- Links the piston rods of two parallel air cylinders to one jaw slide of a tyre changer.
- Datum: the middle of the pin.
- Rod eyes: centred 130 mm either side, 20 mm wide, with 20 mm reamed bores. They must be free to swivel and come off for service.
- Support: two 8 mm steel cheeks, 17 to 25 mm either side of the middle. Their holes are cut to suit the pin, up to 40 mm.
- Load: 3.85 kN at each eye, both in the same direction, square to the pin. It comes on with every clamping.
- Splashed with soapy water.
- 1,000 a year.

This pin is a double cantilever. From each eye to the nearest cheek's outer face is 105 mm, so the moment there is 3.85 kN x 105 mm = 404 N m. A 36 mm bar carries that at 88 MPa. At the eyes' own 20 mm it would be over 500 MPa, so the pin cannot be one diameter throughout.

I keep 36 mm out to 45 mm from the middle, then taper to 26 mm beside each eye, as the moment falls. The step from 26 mm down to the 19.95 mm journal locates the eye. A DIN 471 circlip holds it on the outside, with 0.1 mm of play on each side, and comes off for service. Bending at the journal's root is about 50 MPa.

The material is bright S355 bar, which welds well to the cheeks. Only the ends need turning. The pin is zinc plated together with the slide.

CAD program (FreeCAD, mm):

```python
"""Rod cross pin."""

import FreeCAD as App
import Part
from FreeCAD import Vector


def groove(d, root, z, width):
    """Corners of a square groove centred on z, in rising order."""
    return [(d, z - width / 2), (root, z - width / 2), (root, z + width / 2), (d, z + width / 2)]


CYL_Y = 130
CROSS_D = 36
EYE_D = 20
EYE_T = 20


def cross_pin(eye):
    """For eyes of that width, with grooves for circlips DIN 471, 20 x 1.2."""
    inner, outer = CYL_Y - eye / 2 - 0.1, CYL_Y + eye / 2 + 0.1
    chamfer = 0.5
    half = [
        (CROSS_D, 45),
        (26, inner),
        (EYE_D - 0.05, inner),
        *groove(EYE_D - 0.05, 19, outer + 0.65, 1.3),
        (EYE_D - 0.05, outer + 4 - chamfer),
        (EYE_D - 0.05 - 2 * chamfer, outer + 4),
        (0, outer + 4),
    ]
    profile = [(d, -z) for d, z in half[::-1]] + half
    points = [Vector(d / 2, 0, z) for d, z in profile]
    face = Part.Face(Part.makePolygon(points + points[:1]))
    return face.revolve(Vector(0, 0, 0), Vector(0, 0, 1), 360)


result = cross_pin(EYE_T)
Part.show(result)
```
